- Job: carries away the heat of an aircraft's pusher-motor controller, and closes the opening under the tail cone through which it does so.
- Datum: the face that the controller sits on, facing up.
- Controller: flat base, 50 × 90 mm, centred on the datum face. Allow 50 W of heat at full power.
- Support: four lugs press on the datum face from above. They take 2.9 mm tapping screws from below, on 51.1 mm across × 110 mm along the flight direction.
- Opening: 60.8 mm wide and 131 mm long. The aircraft's skin lies 14.5 mm below the datum.
- Air: flows lengthwise under the skin at 24 m/s in cruise. Rain and dust reach the underside.
- Quantity: 120 a year.

The heat has to reach air that flows in one direction, so straight fins along the flight path suit the job. That makes the part one constant section: extruded 6063-T6, sawn to 130 mm, drilled four times and anodised.

The base is 59.7 mm wide and 2.5 mm thick. Nine fins, 1.3 mm thick and 19 mm high, end 21.5 mm below the datum, so their tips stand 7 mm out in the stream.

The fins and the gaps between them give about 507 cm². Much of that lies in the recess, so I count on only 20 W/m²K: 50 W / (20 × 0.0507) = 49 K.

A pitch of 7.3 mm leaves gaps of 6 mm. The screw positions fall in the middle of the two outer gaps, where a 5.5 mm head fits without cutting a fin.

The part in build123d (millimetres):

```python
"""Heat sink. Its fins stand in the airstream under the tail cone and cool the pusher's controller.
z = 0 is the base's underside, where the fins begin; the datum face, for the controller, is at z = 2.5. y runs along the flight direction."""

from build123d import *

SINK_FINS = (9, 7.3, 1.3, 19)
SINK, SINK_HOLES = (SINK_FINS[1] * (SINK_FINS[0] - 1) + SINK_FINS[2], 130, 2.5), (SINK_FINS[1] * (SINK_FINS[0] - 2), 110)   # its base; the screws stand in the outer gaps
LARGE = (2.9, 9.5, 2.3, 3.3)


def grid(w, h):
    return [Pos(x * w / 2, y * h / 2) for y in (-1, 1) for x in (-1, 1)]


def sink_outline():
    count, pitch, thick, high = SINK_FINS
    fins = [(x + s * thick / 2, z) for x in (pitch * (k - (count - 1) / 2) for k in range(count)) for s, z in ((-1, 0), (-1, -high), (1, -high), (1, 0))]
    return [*fins[1:-1], (SINK[0] / 2, SINK[2]), (-SINK[0] / 2, SINK[2])]


with BuildPart() as sink:
    with BuildSketch(Plane.XZ):
        Polygon(*sink_outline(), align=None)
    extrude(amount=SINK[1] / 2, both=True)
    with Locations(*grid(*SINK_HOLES)):
        Hole(LARGE[3] / 2, 5)

result = sink.part
```
